- The turning face to which a customer bolts a gripper of up to 3 kg.
- Datum: tool axis in the tool face, z up.
- Gripper: ISO 9409-1-31.5-4-M5, centred outside on 40 h8 or inside in 20 H7, with a 5 mm pin at 45° on the 31.5 mm circle.
- Bearing: 50 x 66 x 8 mm, lower face at z 12. Only its inner ring, up to 55 mm, may be touched.
- Hub above: fills the upper 5 mm of the bearing's bore; three M4 threads, 11 deep, on a 30 mm circle at 135°, 225° and 315°; a 5 mm dowel on the gripper pin's axis stands 5.2 mm out.
- Loads: 180 N down, 6 Nm; once in an overload, 3.5 kN upward from the hub.
- Yearly need: 150.

This flange and the hub above it clamp the bearing's inner ring between them. Its spigot is 2.8 mm high; with the hub's 5 mm that makes 7.8 of the bearing's 8 mm, so the screws close on the ring. The 54 mm shoulder touches only the inner ring.

Three M4 x 20 screws come from the tool face. Their heads sink 4.5 mm, so the gripper lies flat. The sinks are 7.5 mm wide because they lie between the 20 mm recess and the 40 mm rim, and this leaves about 1.2 mm of wall on both sides. The overload pulls along the axis, midway between the screws at 135° and 315°, so these two carry it all: 3,500 / 2 = 1,750 N each, or 199 MPa in the thread. An A2-70 screw yields at 450 MPa.

One 5 mm hole goes right through. The hub's dowel fills its upper end, and the gripper's pin uses the lower 9.8 mm.

The part is turned from 6061 from both sides, then drilled.

The model, in build123d:

```python
"""Tool flange. Origin in the tool face."""

import math
from build123d import *

LEAD, FINE_LEAD = 0.5, 0.3  # lead-in chamfers
PITCH = {3: 0.5, 4: 0.7, 5: 0.8, 6: 1.0, 8: 1.25, 10: 1.5}
TAP_DRILL = {3: 2.5, 4: 3.3, 5: 4.2, 6: 5.0, 8: 6.8, 10: 8.5}
CLEAR = {3: 3.4, 4: 4.5, 5: 5.5, 6: 6.6, 8: 9.0}
DRILL_PAST = 3  # pitches of drilled hole under a thread
WELL_Z = -1
TOOL_BEARING = (50, 66, 8)
HUB_FLANGE_D = 54
TOOL_SPIGOT_L = 2.8
TOOL_PLAY = 0.01
TOOL_FACE_Z, TOOL_D, TOOL_D_PLAY, TOOL_STEP, TOOL_PCD, TOOL_RECESS_D, TOOL_RECESS_DEPTH, TOOL_BORE = -21, 40, 0.02, 3, 31.5, 20, 4, 12
TOOL_THREADS = (0, 90, 180, 270)
TOOL_THREAD = 8
TOOL_PIN_ANGLE = 45
TOOL_PIN_D = 5
TOOL_SCREWS = (135, 225, 315)
TOOL_SCREW_PCD = 30
TOOL_SINK_D = 7.5
TOOL_SINK = 4.5
DOWN = (Align.CENTER, Align.CENTER, Align.MAX)


def polar(radius, angle):
    return radius * math.cos(math.radians(angle)), radius * math.sin(math.radians(angle))


def underside(z):
    return Pos(0, 0, z) * Rot(0, 180, 0)


def from_below(points, z):
    return [Pos(x, y) * underside(z) for x, y in points]


def outline(points, plane=Plane.XY):
    """A face through points; a third number rounds that corner."""
    with BuildSketch(plane) as sketch:
        Polygon(*[p[:2] for p in points], align=None)
        for x, y, radius in (p for p in points if len(p) == 3):
            fillet(sketch.vertices().sort_by_distance((x, y, 0))[0], radius)
    return sketch.sketch


def half_section(points):
    """The half section of a round piece about z, from (diameter, z) points."""
    return outline([(d / 2, z) for d, z in points], Plane.XZ)


def drilled(diameter, depth):
    Cylinder(diameter / 2, depth, align=DOWN, mode=Mode.SUBTRACT)


def countersunk(diameter):
    Cone(0, diameter / 2, diameter / 2, align=DOWN, mode=Mode.SUBTRACT)


def seat(diameter, depth, lead=LEAD):
    """A bore that something fits, with its lead-in."""
    drilled(diameter, depth)
    if depth > diameter / 2:
        countersunk(diameter + 2 * lead)
    else:
        Cone(diameter / 2 - lead, diameter / 2 + lead, 2 * lead, align=DOWN, mode=Mode.SUBTRACT)


def tapped(size, depth):
    """A blind thread, with the tap drill's room under it."""
    drilled(size, depth)
    drilled(TAP_DRILL[size], depth + DRILL_PAST * PITCH[size])


TOOL_BEARING_Z = WELL_Z - TOOL_BEARING[2]
TOOL_SHOULDER = TOOL_BEARING_Z - TOOL_FACE_Z
TOOL_L = TOOL_SHOULDER + TOOL_SPIGOT_L
TOOL_PIN_AT = polar(TOOL_PCD / 2, TOOL_PIN_ANGLE)
TOOL_SCREWS_AT = [polar(TOOL_SCREW_PCD / 2, a) for a in TOOL_SCREWS]
TOOL_THREADS_AT = [polar(TOOL_PCD / 2, a) for a in TOOL_THREADS]


def tool_flange_profile():
    spigot, rim = TOOL_BEARING[0] - TOOL_PLAY, TOOL_D - TOOL_D_PLAY
    return [(rim - 2 * FINE_LEAD, 0), (rim, FINE_LEAD), (rim, TOOL_SHOULDER - TOOL_STEP), (HUB_FLANGE_D, TOOL_SHOULDER - TOOL_STEP), (HUB_FLANGE_D, TOOL_SHOULDER),
            (spigot, TOOL_SHOULDER), (spigot, TOOL_L - LEAD), (spigot - 2 * LEAD, TOOL_L)]


with BuildPart() as flange:
    revolve(half_section([(TOOL_BORE, 0), *tool_flange_profile(), (TOOL_BORE, TOOL_L)]), Axis.Z)
    with Locations(underside(0)):
        seat(TOOL_RECESS_D, TOOL_RECESS_DEPTH, FINE_LEAD)
    with Locations(*from_below(TOOL_THREADS_AT, 0)):
        tapped(5, TOOL_THREAD)
    with Locations(*from_below(TOOL_SCREWS_AT, 0)):
        drilled(TOOL_SINK_D, TOOL_SINK)
        drilled(CLEAR[4], TOOL_L)
    with Locations(*from_below([TOOL_PIN_AT], 0)):
        seat(TOOL_PIN_D, TOOL_L)

result = flange.part
```
